Needed: 50,000 a year of the plate that passes a regulator's spring force to its rubber diaphragm.

Heights are from the diaphragm's upper face, on which the plate lies. A brass button comes up through the diaphragm with a 7 mm shoulder level with that face and a 5 mm shank above it; the plate is held on this shank. The setting spring, 10.8 mm inside and 16.6 mm outside, stands on the plate with up to 525 N and must stay central.

From 21.4 mm diameter outward the rubber rises in a fold, which rolls against the plate's edge as the centre moves 2 mm down and 1 mm up. The edge must not cut it. The upward travel ends when the plate meets six ribs of the bonnet, at 3.3 mm height and from 18 mm diameter outward.

Damp, oily air passes over it, at 0 to 50 °C.

The spring's 525 N acts on a thin part that must also be smooth toward rubber. I stamp it from 1.5 mm DC01 steel, which is soft enough to dish, then tumble it and plate it with zinc against the damp.

The middle is flat to about 16.7 mm diameter, just enough for the 16.6 mm spring. Beyond that the rim turns up by 0.8 mm, and this keeps the spring central without a separate cup.

The same bend serves the diaphragm. Underneath, the rim curves away with a 3.5 mm radius, so the fold first rolls on a round face. This face only reaches a slope of 29°. With the centre 2 mm down, air pressure makes the fold leave the plate at about 60°, so it would bend some 30° further over a sheared corner, which could cut it. The lower outer corner therefore has a 0.5 mm radius, pressed in with the dish; tumbling alone only takes off the burr. The outside diameter is 21.2 mm, which ends just inside the fold.

The rim's top is 2.3 mm above the rubber. The ribs are at 3.3 mm, so the plate lifts exactly 1 mm before it stops. The 5.1 mm hole drops over the button's shank, whose end is then staked over the plate.

The model, in FreeCAD:

```python
"""Diaphragm plate."""

import math

import FreeCAD as App
import Part
from FreeCAD import Vector

DISC_D = 21
DISC_T = 1.5
DISH = 0.8
RIVET_D = 5


def profile(points):
    """A closed outline; a third number rounds that corner."""
    corners = [Vector(p[0], 0, p[1]) for p in points]
    arcs = []
    for i, corner in enumerate(corners):
        if len(points[i]) == 2:
            arcs.append([corner])
            continue
        radius = points[i][2]
        before = (corners[i - 1] - corner).normalize()
        after = (corners[(i + 1) % len(corners)] - corner).normalize()
        half = before.getAngle(after) / 2
        setback = radius / math.tan(half)
        middle = (before + after).normalize() * (radius / math.sin(half) - radius)
        arcs.append([corner + before * setback, corner + middle, corner + after * setback])

    edges = []
    for i, arc in enumerate(arcs):
        if len(arc) == 3:
            edges.append(Part.Arc(*arc).toShape())
        edges.append(Part.LineSegment(arc[-1], arcs[(i + 1) % len(arcs)][0]).toShape())
    return Part.Face(Part.Wire(edges))


# The bend underneath leaves room for the corner's radius, over which the fold rolls
DISH_UNDER, DISH_OVER = [(9.5, 0, 3.5), (DISC_D / 2 + 0.1, 0.6, 0.5)], [(9.1, DISC_T, 2 * DISC_T), (DISC_D / 2 + 0.1, DISC_T + DISH)]

# Its dished rim seats the main spring and turns a round face to the fold
hole = RIVET_D / 2 + 0.05
plate = profile([(hole, 0), *DISH_UNDER, *DISH_OVER[::-1], (hole, DISC_T)]).revolve(
    Vector(0, 0, 0), Vector(0, 0, 1), 360
)

result = plate
Part.show(result)
```
